Inside the dry front tube of an underwater arm, a short steel rod and a nut carrier have to be linked over a long gap. This part is the link.

- Datum: the steel rod's rear shoulder. It has an M6 stud, 10 mm long with 1.6 mm of run-out.
- The nut carrier's shoulder faces it 146.15 mm further back, with the same stud.
- Both joints are tightened with spanners, and the shoulders must seat squarely.
- The string is guided only at its ends, 170 mm apart.
- Force: 1,060 N, pull or push.
- Surrounding bore: 32.8 mm.
- Every gram counts on a small drone.
- 800 a year.

With a push of 1,060 N over 170 mm, buckling is the first thing to check. A 6061-T6 tube of 9 mm with a 5 mm bore has a second moment of 291 mm⁴, so it buckles at π² × 69,000 × 291 / 170² = 6.9 kN, more than six times the load. It weighs about 17 g; an 8 mm steel bar of this length would weigh 59 g.

The 5 mm bore is also the tapping size for M6. The tube is sawn, faced to 146.15 mm, countersunk and tapped 12 mm deep at each end, with no drilling. Over the threads 35 mm² of wall is left, and 1,060 N gives 30 MPa.

Two flats, 8 mm apart and 10 mm long, take a spanner. They start 15 mm from one end, beyond the tapped length, so they do not thin the wall over the thread.

The part in CadQuery (millimetres):

```python
"""Rod extension."""

import math
import cadquery as cq

BREAK = 0.3  # small edges
FRONT_LENGTH = 229
SPIGOT_LENGTH = 18
PIVOT_Y, DRIVE_X = 21.5, -8
JAW_OPEN = 4.2
HEEL_SLANT = math.degrees(math.atan2(-DRIVE_X, PIVOT_Y))
OPEN_STROKE = DRIVE_X + PIVOT_Y * math.tan(math.radians(HEEL_SLANT + JAW_OPEN))
BUSH_FLANGE = 1
YOKE_BACK = 37
STUD_D = 6
EXTENSION_D, EXTENSION_BORE, EXTENSION_TAP_DEPTH = 9, 5, 12
EXTENSION_FLATS, EXTENSION_FLAT_Z, EXTENSION_FLAT_LENGTH = 8, 15, 10  # for a spanner
STOP_THICK = 5
BEARING_DEPTH = 4  # from GUIDE_X back to the lead screw's first bearing
NUT_AHEAD = 17  # from that bearing forward to the nut carrier's rear face
CARRIER_LENGTH = 26
COLLAR_X = YOKE_BACK + FRONT_LENGTH
GUIDE_X = COLLAR_X - SPIGOT_LENGTH
BEARING_X = GUIDE_X + BEARING_DEPTH
CARRIER_X = BEARING_X - NUT_AHEAD
STOP_X = YOKE_BACK + SPIGOT_LENGTH + BUSH_FLANGE + OPEN_STROKE
EXTENSION_X = STOP_X + STOP_THICK
EXTENSION_LENGTH = CARRIER_X - CARRIER_LENGTH - EXTENSION_X

extension = (
    cq.Workplane("XY")
    .circle(EXTENSION_D / 2)
    .extrude(EXTENSION_LENGTH)
    .edges("%CIRCLE")
    .chamfer(BREAK / 2)
    .faces(">Z")
    .workplane()
    .hole(EXTENSION_BORE)
)
for end in (">Z", "<Z"):
    extension = (
        extension.faces(end)
        .workplane(origin=(0, 0, 0))
        .cskHole(STUD_D, STUD_D + 2 * BREAK, 90, depth=EXTENSION_TAP_DEPTH)  # M6
    )

flats = (
    cq.Workplane("XY", origin=(0, 0, EXTENSION_FLAT_Z))
    .pushPoints([(0, -EXTENSION_FLATS), (0, EXTENSION_FLATS)])
    .rect(EXTENSION_D, EXTENSION_FLATS)
    .extrude(EXTENSION_FLAT_LENGTH)
)
extension = extension.cut(flats)  # spanner flats

result = extension
```
